Sheets of this shape, stacked 70 mm high, form the stator of a servo motor and also its outside wall. 2,000 stacks are needed a year.

From the motor's axis, with angles from the middle of one flat side:
- Rotor: 106.5 mm across, six poles of 2.1 mWb, each 50 degrees wide, up to 100 Hz; running gap at least 0.65 mm, with the rotor up to 0.07 mm off centre.
- Winding: eighteen coils in two layers, each of 13 turns of two 1.25 mm wires. Slot liners are 0.25 mm thick, wedges 1 mm.
- Four M8 tie bolts pass through on a 182 mm circle, at 30, 120, 210 and 300 degrees.
- Eight round bars of 4 mm are welded along the outside, 85.8 mm out and 36 mm to either side of each flat's middle.
- Four M12 screws with 24 mm washers, on a 200 mm circle at 45 degrees, need a free path along the stack.
- The outside stays within 175.6 mm square.

At 100 Hz, 0.5 mm sheet keeps iron losses modest, so I stamp M400-50A: 140 sheets a stack, 280,000 a year, which clearly pays for a progressive die.

The bore is 108 mm, for a gap of 0.75. Eighteen slots, 11 mm wide and 17.5 deep, take 52 wires each with room to lay them in. That leaves teeth 8.6 mm wide. Spread over 50 degrees of magnet, the flux is 0.64 T in the gap and 0.64 × 18.8 / 8.6 = 1.4 T in a tooth. The yoke is narrowest at the tie bolts, 13 mm, and carries 1.05 mWb / (70 × 13 mm²) = 1.15 T. The slot mouths are 2.5 mm wide.

The outline is 174.8 mm across. Each corner is scooped to 87.5 mm from the axis, just inside the washers' edge at 88. The lobes left beside the scoops hold the 9 mm bolt holes, and 4.2 mm grooves take the bars.

CAD program (CadQuery, mm):

```python
"""Stator lamination."""

import math

import cadquery as cq

FLANGE = 176
LAMINATION_T = 0.5
SCOOP_AT = 82
EDGE_R = 5
STACK_SECTION = (174.8, 28.5)
TIE_PCD = 182
TIE_ANGLE = 30
CLEAR = {3: 3.4, 4: 4.5, 5: 5.5, 6: 6.6, 8: 9}
SLOTS = 18
STATOR_BORE = 108
SLOT_W, SLOT_FROM, SLOT_TO, SLOT_R, SLOT_MOUTH = 11, 56, 73.5, 1.25, 2.5
BAR_D = 4
BAR_PITCH = 72
BAR_GROOVE_W = 4.2
SEALING_T = 0.2


def body_blank(across, scoop_r, thickness, edge_r=EDGE_R):
    half = across / 2
    end = SCOOP_AT - math.sqrt(scoop_r**2 - (half - SCOOP_AT) ** 2)
    mid = SCOOP_AT - scoop_r / math.sqrt(2)
    return (
        cq.Workplane("XY")
        .moveTo(half, -end)
        .lineTo(half, end)
        .threePointArc((mid, mid), (end, half))
        .lineTo(-end, half)
        .threePointArc((-mid, mid), (-half, end))
        .lineTo(-half, -end)
        .threePointArc((-mid, -mid), (-end, -half))
        .lineTo(end, -half)
        .threePointArc((mid, -mid), (half, -end))
        .close()
        .extrude(thickness)
        .edges("|Z")
        .fillet(edge_r)
    )


BAR_AT = FLANGE / 2 - BAR_D / 2 - SEALING_T
SLOT_PITCH = 360 / SLOTS


def stack_plate(thickness):
    """The stack's outline, with grooves for the welded bars and holes for the tie bolts."""
    groove_span = 2 * (BAR_AT + BAR_D)
    return (
        body_blank(*STACK_SECTION, thickness)
        .rarray(groove_span, BAR_PITCH, 2, 2)
        .slot2D(3 * BAR_D, BAR_GROOVE_W)
        .cutThruAll()
        .rarray(BAR_PITCH, groove_span, 2, 2)
        .slot2D(3 * BAR_D, BAR_GROOVE_W, 90)
        .cutThruAll()
        .polarArray(TIE_PCD / 2, TIE_ANGLE, 360, 4)
        .circle(CLEAR[8] / 2)
        .cutThruAll()
    )


slot = (
    cq.Workplane("XY")
    .center((SLOT_FROM + SLOT_TO) / 2, 0)
    .rect(SLOT_TO - SLOT_FROM, SLOT_W)
    .extrude(LAMINATION_T)
    .edges("|Z and >X")
    .fillet(SLOT_R)
)
mouth = (
    cq.Workplane("XY")
    .center(STATOR_BORE / 2, 0)
    .rect(2 * SLOT_MOUTH, SLOT_MOUTH)
    .extrude(LAMINATION_T)
)
slot = slot.union(mouth)

lamination = stack_plate(LAMINATION_T).moveTo(0, 0).circle(STATOR_BORE / 2).cutThruAll()
for i in range(SLOTS):
    lamination = lamination.cut(slot.rotate((0, 0, 0), (0, 0, 1), (i + 0.5) * SLOT_PITCH))

result = lamination
```
